Design the mount for a small servo motor that drives a toothed belt in a robot's wrist. The datum is the motor's nominal shaft centre on a flat pocket floor, and the belt pulls toward −x. The motor sits in a 68 × 66 mm opening below the floor. It has a 50 mm pilot and four clearance holes for M4 on a 70 mm circle, at 45° to the belt, with the screws coming from the motor's side. The floor has M4 threads at x = −12 and 2, y = ±38. The pocket's wall is an arc of 48 mm radius about x = −8. The pulley's hub begins 9.5 mm above the floor. The belt needs ±1 mm of adjustment, and its peak working pull is some 70 N. Volume: 300 yearly.

The motor needs threads above it and a way to slide, so a plate bridges the opening. It is milled from 6061-T6, 6 mm thick. That gives the M4 motor screws 1.5 diameters of thread and keeps the plate 3.5 mm below the pulley's hub.

Its 50 mm bore takes the motor's pilot, with a 0.5 mm lead-in. Four slots, 4.5 mm wide, lie over the floor's threads and give 1 mm of travel each way along the belt.

The outline is 74 × 88 mm, with rounded corners that follow the pocket's arc. About 2 mm stays free at the closest corner, so the plate can make its full travel. Above and below the opening it rests on 11 mm wide lands, right where its screws clamp it.

The part in FreeCAD (millimetres):

```python
"""Motor plate."""

import math
import FreeCAD as App
import Part
from FreeCAD import Vector


def polar(r, angle, at=(0, 0)):
    return at[0] + r * math.cos(math.radians(angle)), at[1] + r * math.sin(math.radians(angle))


def circle_of(pcd, count, start=0, at=(0, 0)):
    return [polar(pcd / 2, start + 360 * k / count, at) for k in range(count)]


def corners(u, v, at=(0, 0)):
    return [(at[0] + a * u, at[1] + b * v) for a, b in ((-1, -1), (1, -1), (1, 1), (-1, 1))]


def mirrored(half):
    """The circles of an outline that is symmetric about its first axis, from those below that axis."""
    return half + [(u, -v, r) for u, v, r in half[::-1] if v]


def outline(circles):
    """Arcs and their tangents, anticlockwise round circles (u, v, r)."""
    circles = [(Vector(u, v, 0), r) for u, v, r in circles]
    pairs = list(zip(circles, circles[1:] + circles[:1]))
    normals = [math.atan2(q.y - p.y, q.x - p.x) - math.acos((r - s) / (q - p).Length) for (p, r), (q, s) in pairs]

    def on(centre, r, a):
        return centre + Vector(r * math.cos(a), r * math.sin(a), 0)

    edges = []
    for k, ((p, r), (q, s)) in enumerate(pairs):
        a, b = normals[k - 1], normals[k]
        sweep = (b - a) % math.tau
        edges.append(Part.Arc(on(p, r, a), on(p, r, a + sweep / 2), on(p, r, b)).toShape())
        edges.append(Part.LineSegment(on(p, r, b), on(q, s, b)).toShape())
    return Part.Wire(edges)


def prism(circles, t):
    return Part.Face(outline(circles)).extrude(Vector(0, 0, t))


def bore(d, depth, lead):
    """A bore from its mouth at z = 0 upwards, with a lead-in chamfer."""
    profile = [(0, 0), (d / 2 + lead, 0), (d / 2, lead), (d / 2, depth), (0, depth), (0, 0)]
    face = Part.Face(Part.makePolygon([Vector(r, 0, z) for r, z in profile]))
    return face.revolve(Vector(0, 0, 0), Vector(0, 0, 1), 360)


# AC servo motor 220 V 400 W, 1.27 N m, 5000 rpm at most, frame 60
MOTOR_PCD, MOTOR_SCREW, MOTOR_PILOT = 70, 4, 50

SLOT_PLAY = 2
SLOT_WIDTH = 4.5  # clearance for M4
MOTOR_PLATE_T = 6
MOTOR_PLATE = mirrored([(-31, -27, 6), (-14, -37, 7), (4, -37, 7), (23, -23, 6.5), (30, 0, 7)])


def slot(at, width):
    """A hole drawn out along the belt, to tension it."""
    return [(at[0] + s * SLOT_PLAY / 2, at[1], width / 2) for s in (-1, 1)]


plate = prism(MOTOR_PLATE, MOTOR_PLATE_T)
plate = plate.cut(bore(MOTOR_PILOT, MOTOR_PLATE_T, lead=0.5))

threads = [
    Part.makeCylinder(MOTOR_SCREW / 2, MOTOR_PLATE_T + 0.02, Vector(x, y, -0.01))
    for x, y in circle_of(MOTOR_PCD, 4, 45)
]
slots = [prism(slot(at, SLOT_WIDTH), MOTOR_PLATE_T) for at in corners(7, 38, (-5, 0))]

result = plate.cut(threads + slots)
Part.show(result)
```
